- One of two beams that carry a robot's tray between its posts.
- Datum: the tray's underside, at the robot's middle.
- Ends: upright ears on the post caps, 219 to 241 mm out on each side. M6 screws pass through them 29 and 43 mm below the datum.
- The caps' top faces lie 59 mm below the datum.
- Tray: rests on top, held by M6 screws from above at ±213 mm.
- Cables run under the tray and cross the beam 190 mm out, in a bundle up to 10 mm thick.
- Load: a 490 N carton may sit just beyond one beam, which then takes up to 515 N of payload, at worst in its middle.
- 400 a year.

Over 460 mm between the end screws, 515 N in the middle gives 515 × 0.46 / 4 = 59 N m. A bar 25 mm deep and 12 mm thick has a section modulus of 1,250 mm³, so it sees 47 MPa. That is modest for 6061-T6.

The 12 mm thickness comes from the joints: M6 threads go through the ends for the ears, and 15 mm down into the top edge for the tray. No loose nuts are needed under the tray.

The ends drop as legs to 53 mm below the tray, to reach both ear screws, and stop 6 mm above the caps. At 190 mm out a 16 mm wide notch lets the cables pass. It leaves 14 mm of depth, where the stress is about 28 MPa, still below the middle. The outline is one laser cut, with the threads made in a drill jig.

The part in build123d (millimetres):

```python
"""Crossbar, lying flat: y is its height, with 0 at the tray's underside, x = 0 is the robot's middle, and z runs through the thickness."""

from types import SimpleNamespace
from build123d import *

SIDES = (-1, 1)
UP = (0, 0, 1)
AFT = (0, 1, 0)
PITCH = {3: 0.5, 4: 0.7, 5: 0.8, 6: 1, 8: 1.25, 12: 1.75}
THICK = 12
POST_TOP = 686
CAP_T = 4
EAR_X = (219, 241)
EAR_BOLT_Z = (706, 720)
CAP_TOP = POST_TOP + CAP_T
TRAY_Z = 752
TRAY_T = 3
TRAY_UNDER = TRAY_Z - TRAY_T
CROSSBAR_H = 25
TRAY_SCREW_X = 213
NOTCH_X = 190


def seat(at, out=UP, x=None):
    """A place on a face, with z out of it."""
    out = Vector(out)
    return Plane(at, x_dir=x or ((1, 0, 0) if abs(out.X) < 0.01 else UP), z_dir=out).location


def level(points, z, out=UP):
    return [seat((x, y, z), out) for x, y in points]


def bored(places, d, depth, tap=None, ream=False, sink=None, blind=False):
    """A set of like holes, each going in at its place. A blind hole is drilled five pitches past its thread, or 1 mm past the reamer."""
    drill = round(d - PITCH[d], 1) if tap else round(d - 0.2, 1) if ream else d
    past = 0 if not blind else 5 * PITCH[d] if tap else 1 if ream else 0
    return SimpleNamespace(places=places, d=d, depth=depth, tap=tap, ream=ream, sink=sink, blind=blind, drill=drill, drill_depth=depth + past)


def cut_holes(*sets):
    for holes in sets:
        mouth = [(holes.sink, 0), (holes.d, (holes.d - holes.sink) / 2)] if holes.sink else [(holes.d, 0)]
        floor = [(holes.drill, -holes.depth), (holes.drill, -holes.drill_depth)] if holes.drill_depth > holes.depth else []
        tip = -holes.drill_depth - 0.3 * holes.drill * holes.blind
        outline = [(0, 0), *mouth, (holes.d, -holes.depth), *floor, (0, tip)]
        tool = Solid.revolve(Face(Wire.make_polygon([(d / 2, 0, z) for d, z in outline])), 360, Axis.Z)
        add([place * tool for place in holes.places], mode=Mode.SUBTRACT)


def across(half):
    """A plan's right half with its mirror image, from left to right."""
    return [(-x, y) for x, y in half[::-1] if x] + half


EAR_MID = sum(EAR_X) / 2


def holes_crossbar():
    return [bored(level([(s * EAR_MID, z - TRAY_UNDER) for s in SIDES for z in EAR_BOLT_Z], THICK), 6, THICK, tap=True),
            bored([seat((s * TRAY_SCREW_X, 0, THICK / 2), AFT) for s in SIDES], 6, 15, tap=True, blind=True)]


leg = CAP_TOP + 6 - TRAY_UNDER
with BuildPart() as bar:
    with BuildSketch() as outline:
        Polygon(*across([(EAR_X[0] - 8, -CROSSBAR_H), (EAR_X[0], leg), (EAR_X[1], leg), (EAR_X[1], 0)]), align=None)
        fillet(outline.vertices(), 3)
        with Locations(*[(s * NOTCH_X, -CROSSBAR_H) for s in SIDES]):
            RectangleRounded(16, 22, 6, mode=Mode.SUBTRACT)  # way for the tray harness
    extrude(amount=THICK)
    cut_holes(*holes_crossbar())

result = bar.part
```
